- Lower half of a clamp that holds a hand controller on a cross bar. It also gives the operator something to hold while the thumb and fingers of the other hand steer.
- Datum: the bar's axis, with "down" pointing away from the controller.
- Bar: covered with a silicone sleeve, 26 in diameter.
- Upper clamp half: 52 across the bar, 46 along it, its flat face 0.75 above the axis. M5 threads at 19.5 on both sides of the axis; screws come from below.
- Hold: within reach of the fingers, about 50 to 75 below the axis and 50 to 65 toward the operator, with a rest for the thumb. Hand force 100 N.
- The clamp must grip before the two halves touch.
- Bare hands, sometimes gloves, rain. 600 a year.

Clamp, tail and thumb rest all lie in one profile, so I slice the jaw from an aluminium extrusion, 46 wide. One die replaces a mould or a lot of milling.

The bore is 25.6 in diameter against the sleeve's 26, so the silicone is squeezed and grips. The jaw's face stops 0.75 below the axis, which leaves 1.5 between the halves. Two 5.5 holes pass the M5 screws.

The tail leaves the clamp on the operator's side and drops to 72 below the axis. It is about 9 thick at the root and 7 at the thumb pad. With 100 N at 65 mm, 6,500 / 621 mm³ = 10 MPa, so it feels solid.

The pad stands out 13 and is 4 thick at its edge, widening to about 11 at the tail. Its two ends are bevelled by 6 and the profile's corners are rounded by 1.5, for bare hands. The fingers also close round the edges of the two sawn faces with up to 100 N, and the saw leaves these square. So they are rounded by 1 along the tail and the pad, and on round the clamp as far as the bore. The bevels cut across this rounding, and their short edges are filed to the same 1 before the jaw is coated. Black powder coat finishes it.

CAD program (build123d, mm):

```python
"""Clip jaw."""

from build123d import *

BAR_SLEEVE = 26
PAD_DEPTH = 58
CLIP_AT = (-37, -78)
CLIP = (52, 46)
CLIP_GAP = 1.5
CLIP_SCREW_Y = 19.5
CLIP_TAIL = (-60, -72)
EDGE_R = 1  # on the sawn faces' edges, for bare fingers
THUMB_PAD, THUMB_BEVEL = (13, 6, 4), 6  # the pad on the jaw's tail: how far it stands out, falls, and is thick; its ends are bevelled
CLEARANCE = {3: 3.4, 4: 4.5, 5: 5.5, 6: 6.6, 8: 9, 10: 11}
HIGH = (Align.CENTER, Align.CENTER, Align.MAX)
Y = Vector(0, 1, 0)
Z = Vector(0, 0, 1)
SIDES = (1, -1)


def at(x, y, z, way=Z, flat=None):
    """A place whose z axis points that way."""
    return Location(Plane((x, y, z), x_dir=flat, z_dir=way))


def drill(d, depth, *places):
    """Plain holes, each down from its place."""
    with Locations(*places):
        Cylinder(d / 2, depth, align=HIGH, mode=Mode.SUBTRACT)


CLIP_H = -CLIP_AT[1] - PAD_DEPTH
THUMB_ROOT = (CLIP_TAIL[0] + 8, CLIP_TAIL[1] + 25)
THUMB_X = THUMB_ROOT[0] - THUMB_PAD[0]


def clip_section(side):
    """The clip's saddle (1), or its jaw with the tail to hold it by."""
    half, (tail_y, tail_z) = CLIP[0] / 2, CLIP_TAIL
    with BuildSketch() as section:
        if side > 0:
            Polygon((-half, CLIP_GAP / 2), (half, CLIP_GAP / 2), (half, CLIP_H), (-half, CLIP_H), align=None)
        else:
            root, (out, fall, thick) = THUMB_ROOT, THUMB_PAD
            pad = [root, (root[0] - out, root[1] - fall), (root[0] - out, root[1] - fall - thick), (tail_y + 3, tail_z + 12)]
            Polygon((half, -CLIP_GAP / 2), (-half - 8, -CLIP_GAP / 2), *pad, (tail_y - 4, tail_z + 3), (tail_y, tail_z), (tail_y + 10, tail_z + 12), (-half - 5, 2 - CLIP_H), (half, 2 - CLIP_H), align=None)
        fillet(section.vertices(), 1.5)
        Circle(BAR_SLEEVE / 2 - 0.2, mode=Mode.SUBTRACT)
    return section.sketch


with BuildPart() as jaw:
    extrude(clip_section(-1), CLIP[1] / 2, both=True)
    # The tail's edges at both sawn faces; the profile is smooth, so the rounding runs on round the clamp to the bore
    fillet([e for e in jaw.edges() if abs(e.center().Z) > 1 and e.center().Y < -CLIP_H], EDGE_R)
    with BuildSketch(Plane.XZ):  # the bevels' own edges are filed round, which isn't drawn
        Polygon((THUMB_X, CLIP[1] / 2 - THUMB_BEVEL), (THUMB_X + THUMB_BEVEL, CLIP[1] / 2), (THUMB_X, CLIP[1] / 2), align=None)
        mirror(about=Plane.XZ)
    extrude(amount=CLIP_TAIL[1], both=True, mode=Mode.SUBTRACT)
    drill(CLEARANCE[5], CLIP_H, *[at(s * CLIP_SCREW_Y, 0, 0, Y) for s in SIDES])

result = jaw.part
```
